The upright axle on which a robot's head turns. Heights are in mm from the top of the fixed bearing housing.

- Two 6804 bearings (20 x 32 x 7) sit at 0 to −7 and −55 to −62.
- A drive gear bears on the lower inner ring and fills −62 to −79. Its 20.1 bore has two flats, 17.1 apart, up to 1 below its top.
- The head's yoke lies on top at +45, with four M4 screws on a 34 circle and a 16 hole.
- A guard hangs below the yoke's seat at +38, on M3 screws 18 to each side of the axis, fore and aft.
- Between 0 and +38 the axle stands in a slot 25.9 wide.
- Five cables of up to 3.5 pass up the middle.

Torque reaches 2.4 N m, and a side push 40 N at +143. The axle goes in from above, with the head already on it.

Since the head is already on, the lower end must pass both bearings, so nothing below the housing's top is thicker than 20 mm. The seats are 19.99 mm, a push fit by hand. Gear and circlip then go on from below; the circlip's groove is 19 mm across and 1.3 mm wide.

The part is 128.3 mm long, turned from aluminium 6061-T6. A 13 mm bore takes the five cables, which fill about 11 mm. The gear turns the axle by two flats, 17 mm apart, which leave 2 mm of wall.

Above the housing the sleeve widens to 23.5 mm. That shoulder rests on the upper inner ring, and 1.2 mm stays free on each side in the slot. The flange is 44 mm wide and 7 mm thick, tapped through for the yoke's M4 and the guard's M3 screws.

The side push bends it most at the upper bearing: 40 × 143 / 645 = 9 N/mm².

The model, in CadQuery:

```python
"""Pan sleeve. The hollow pan axle: the head's cables run through it.

z = 0 is its lower end, and the housing's top lies at z = 83.3; y runs fore and aft.
"""

import cadquery as cq

CHASSIS_Z = 88
PLATE = 2.5
DECK = CHASSIS_Z + PLATE
SLIP_20 = 19.99
POST_L = 590
TOP_Z = DECK + POST_L
SHIELD_SCREWS = (18, -18)
PAN_HOUSING = (48, 62)
PAN_FOOT = TOP_Z + PLATE
PAN_TOP = PAN_FOOT + PAN_HOUSING[1]
TOOTH_W = 8
PINION_BOSS = 1
PINION_HUB_AT = 3
PINION_HUB = (15, 5)
PINION_AT = PINION_HUB_AT + PINION_HUB[1]  # down from the housing's foot
GEAR_END = PINION_AT + PINION_BOSS + TOOTH_W
PAN_GEAR_Z = PAN_FOOT - GEAR_END
SLEEVE, SLEEVE_BORE, SLEEVE_FLAT = ((SLIP_20, 3), (19, 1.3), (SLIP_20, PAN_TOP - PAN_GEAR_Z), (23.5, 38), (44, 7)), 13, 1.5  # groove for a DIN 471 circlip
SLEEVE_Z = PAN_GEAR_Z - 4.3
YOKE_CIRCLE = 34
EDGE = 0.5

SLEEVE_FLAT_TO = PAN_FOOT - SLEEVE_Z - 0.5

r_slip, r_groove, r_collar, r_flange = SLIP_20 / 2, SLEEVE[1][0] / 2, SLEEVE[3][0] / 2, SLEEVE[4][0] / 2
r_bore = SLEEVE_BORE / 2
z_groove = SLEEVE[0][1]
z_slip = z_groove + SLEEVE[1][1]
z_collar = z_slip + SLEEVE[2][1]
z_flange = z_collar + SLEEVE[3][1]
z_top = z_flange + SLEEVE[4][1]

# The outline (r, z), with a lead-in on each corner that stands out. Grooves stay sharp.
sleeve = (
    cq.Workplane("XZ")
    .polyline([
        (r_slip - EDGE, 0),
        (r_slip, EDGE),
        (r_slip, z_groove),
        (r_groove, z_groove),
        (r_groove, z_slip),
        (r_slip, z_slip),
        (r_slip, z_collar),
        (r_collar - EDGE, z_collar),
        (r_collar, z_collar + EDGE),
        (r_collar, z_flange),
        (r_flange - EDGE, z_flange),
        (r_flange, z_flange + EDGE),
        (r_flange, z_top - EDGE),
        (r_flange - EDGE, z_top),
        (r_bore + EDGE, z_top),
        (r_bore, z_top - EDGE),
        (r_bore, EDGE),
        (r_bore + EDGE, 0),
    ])
    .close()
    .revolve(360, (0, 0, 0), (0, 1, 0))
)

flat_x = SLIP_20 - SLEEVE_FLAT
flats = (
    cq.Workplane("XY")
    .pushPoints([(flat_x, 0), (-flat_x, 0)])
    .rect(SLIP_20, 2 * SLIP_20)
    .extrude(SLEEVE_FLAT_TO)
)
sleeve = sleeve.cut(flats)

sleeve = (
    sleeve.faces(">Z").workplane(origin=(0, 0, z_top))
    .polarArray(YOKE_CIRCLE / 2, 45, 360, 4)
    .hole(4, SLEEVE[-1][1])  # tapped M4
)
sleeve = (
    sleeve.faces(">Z").workplane(origin=(0, 0, z_top))
    .pushPoints([(0, y) for y in SHIELD_SCREWS])
    .hole(3, SLEEVE[-1][1])  # tapped M3
)

result = sleeve
```
